- Body of a robot arm's joint: it holds the drive and takes the next link at right angles.
- Datum: where drive axis (z) and link axis (x) cross.
- Along z:
  - seal, 112 mm, from -71 to -66
  - gear, 110 mm, on a 7 mm bearing flange seated at -22, whose 76 mm pilot reaches to -13; twelve M4 on a 102 mm circle hold both, reaching 7 mm past the seat
  - stator, 76 mm, from -13 to 13
  - bearing flange, 76 mm pilot, 92 mm collar seated at 20, three M3 on 84 mm
  - cap, 118 mm with a 94 mm spigot, at 58, three M3 on 102 mm
- Link: 96 mm spigot, 12 mm long, shoulder at x = 75; twelve M4 and four 5 mm pins enter radially at x = 69, under a 0.8 mm cover band.
- Cables pass from link to drive at z = 33 and need room beside the electronics.
- 140 N m steady, 204 peak; greased gear; 90 a year.

The cables need more width behind the stator than the cap's 94 mm mouth gives, so I make the room there 108 mm. Cutting that from solid means undercutting a deep bore, and the hollow branch wastes more metal. Cores make both rooms, so it is sand cast in A356; 90 a year would not carry a die. Only the seats are then milled, and the holes drilled in a jig.

The barrel is 118 mm outside, which leaves 4 mm round the gear. At 204 N m that wall shears at about 2.5 MPa. All threads along z are blind, so grease and dust find no way through them.

The branch is 115 mm across, with a step to 113.4 mm at its mouth where the band lies flush over screws and pins. A 22 mm window at z = 33 leads the cables across.

CAD program (FreeCAD, mm):

```python
"""Large housing."""

import math
import FreeCAD as App
import Part
from FreeCAD import Vector

BRANCH_BLEND = 3.5
CORE_BLEND = 2.5
BAND_T = 0.8
LEAD_IN = 0.5

# The joint lies along z, with its output at -z and its branch along +x.
barrel, branch, reach, face, back, cap_h = 118, 115, 75, 72, 58, 23
cap_pcd, cap_screw = 102, 25
room_d, rim, window, window_z = 108, 94, 22, 33
socket, spigot_l = 96, 12
screw, screws, pin, pins, outer_screws = 4, 16, 5, (0, 4, 8, 11), 12
lip_seal, lip_l, output_t = 112, 5, 10
gear_d, outer_pcd, outer_screw = 110, 102, 35
spline_l, ring_l, brim_t, flange_t = 12, 18, 3, 7
stator, stack_l, rear_pcd = 76, 26, 84

band_seat = branch - 2 * BAND_T
nose = 1 - face
ring = output_t - face + spline_l
ledge = ring + ring_l + brim_t + flange_t
rear = ledge + 9 + stack_l + 7

REAR_ANGLE = 30
CAP_ANGLE = 0
RADIAL_SINK = 0.4
CAP_SEAT = 4
PITCH = {3: 0.5, 4: 0.7}
CLEAR = {4: 4.5}
SINK = 2.24  # ISO 10642 head, in thread diameters

ORIGIN = Vector(0, 0, 0)
X, Y, Z = Vector(1, 0, 0), Vector(0, 1, 0), Vector(0, 0, 1)


def on_circle(pcd, count, z, start=0, down=False):
    places = []
    for k in range(count):
        a = math.radians(start + k * 360 / count)
        places.append(App.Placement(Vector(pcd / 2 * math.cos(a), pcd / 2 * math.sin(a), z),
                                    App.Rotation(X, 180 if down else 0)))
    return places


def on_rim(d, count, z):
    """Radial places round a diameter, half a step off the x axis."""
    return [App.Placement(ORIGIN, App.Rotation(Z, (k + 0.5) * 360 / count))
            * App.Placement(Vector(d / 2, 0, z), App.Rotation(Y, 90)) for k in range(count)]


def drill(part, places, d, depth, tap=False, sink=0):
    """Cuts a hole pattern from the part. A tapped hole ends in the drill's point, three pitches under its thread."""
    mouth = [(d / 2, 0.5)]
    if sink:
        mouth = [(sink / 2 + 0.5, 0.5), (d / 2, (d - sink) / 2)]
    foot = [(0, -depth)]
    if tap:
        core, under = d - PITCH[d], 3 * PITCH[d]
        foot = [(core / 2, -depth), (core / 2, -depth - under), (0, -depth - under - 0.3 * core)]
    points = [(0, 0.5), *mouth, (d / 2, -depth), *foot, (0, 0.5)]
    section = Part.Face(Part.makePolygon([Vector(r, 0, z) for r, z in points]))
    tool = section.revolve(ORIGIN, Z, 360)
    return part.cut([tool.transformed(p.toMatrix()) for p in places])


def blend(shape, r):
    """Rounds the seam where two round bodies cross."""
    return shape.makeFillet(r, [e for e in shape.Edges if type(e.Curve) not in (Part.Line, Part.Circle)])


def housing_bore():
    """Seats of the lip seal, the gear, the stator, the rear flange and the cap."""
    step = (room_d - rim) / 2
    lower = [(0, nose),
             (lip_seal / 2 + LEAD_IN, nose), (lip_seal / 2, nose + LEAD_IN),
             (lip_seal / 2, nose + lip_l),
             (gear_d / 2 + LEAD_IN, nose + lip_l), (gear_d / 2, nose + lip_l + LEAD_IN),
             (gear_d / 2, ledge),
             (stator / 2 + LEAD_IN, ledge), (stator / 2, ledge + LEAD_IN),
             (stator / 2, rear - LEAD_IN), (stator / 2 + LEAD_IN, rear),
             (rim / 2, rear), (rim / 2, rear + 2),
             (room_d / 2 - CORE_BLEND, rear + 2)]
    # The cored room behind the motor.
    upper = [(room_d / 2, rear + 2 + CORE_BLEND),
             (room_d / 2, back - 10 - step), (rim / 2, back - 10),
             (rim / 2, back - LEAD_IN), (rim / 2 + LEAD_IN, back),
             (0, back), (0, nose)]
    lower = [Vector(r, 0, z) for r, z in lower]
    upper = [Vector(r, 0, z) for r, z in upper]
    c = CORE_BLEND * math.sqrt(0.5)
    middle = Vector(room_d / 2 - CORE_BLEND + c, 0, rear + 2 + CORE_BLEND - c)
    corner = Part.Arc(lower[-1], middle, upper[0]).toShape()
    wire = Part.Wire(Part.makePolygon(lower).Edges + [corner] + Part.makePolygon(upper).Edges)
    return Part.Face(wire).revolve(ORIGIN, Z, 360)


def socket_bore():
    """The room of the socket in the branch's mouth."""
    r, floor = socket / 2, reach - spigot_l - 1
    points = [(floor, 0), (floor, r), (reach - LEAD_IN, r), (reach, r + LEAD_IN), (reach, 0), (floor, 0)]
    return Part.Face(Part.makePolygon([Vector(x, y, 0) for x, y in points])).revolve(ORIGIN, X, 360)


def long_barrel():
    """The barrel, left long, with its seam away from the branch."""
    return Part.makeCylinder(barrel / 2, 2 * barrel, Vector(0, 0, -barrel), Z).rotated(ORIGIN, Z, 180)


def housing_skin():
    """Branch and barrel with their blend. The barrel is left long."""
    skin = Part.makeCylinder(branch / 2, reach - spigot_l, ORIGIN, X).fuse(long_barrel()).removeSplitter()
    return blend(skin, BRANCH_BLEND)


def branch_room():
    """The cored room in the branch, with the cables' way into the barrel."""
    room = Part.makeCylinder((socket - 5) / 2, 2 * reach, ORIGIN, X).cut(long_barrel())
    room = blend(room, CORE_BLEND)
    start = rim / 2 - 3
    way = Part.makeCylinder(window / 2, reach - start, Vector(start, 0, window_z), X)
    return room.fuse(way).removeSplitter()


housing = housing_skin().common(
    Part.makeBox(2 * barrel, 2 * barrel, back - nose, Vector(-barrel, -barrel, nose)))
band = Part.makeCylinder(band_seat / 2, spigot_l, Vector(reach - spigot_l, 0, 0), X)
housing = housing.fuse(band).removeSplitter()
housing = housing.cut(branch_room())
housing = housing.cut(socket_bore())
housing = housing.cut(housing_bore())

housing = drill(housing, on_circle(outer_pcd, outer_screws, ledge, down=True), screw,
                outer_screw + ring - ledge + 1.5, tap=True)
housing = drill(housing, on_circle(rear_pcd, 3, rear, REAR_ANGLE), 3, 8, tap=True)
housing = drill(housing, on_circle(cap_pcd, 3, back, CAP_ANGLE), 3, cap_screw + CAP_SEAT - cap_h + 1, tap=True)

# Radial holes under the band of the socket. The pins carry torque and bending, and the screws keep the spigot in.
# The pins are unevenly spaced, so that a link fits in one position only.
mouth = App.Placement(Vector(reach, 0, 0), App.Rotation(Z, Vector(0, -1, 0), X, "ZXY"))
places = [mouth * p for p in on_rim(band_seat, screws, -spigot_l / 2)]
wall = (band_seat - socket) / 2 + 1
housing = drill(housing, [p for k, p in enumerate(places) if k not in pins], CLEAR[screw], wall,
                sink=SINK * screw + 2 * RADIAL_SINK)
housing = drill(housing, [places[k] for k in pins], pin, wall)

result = housing
Part.show(result)
```
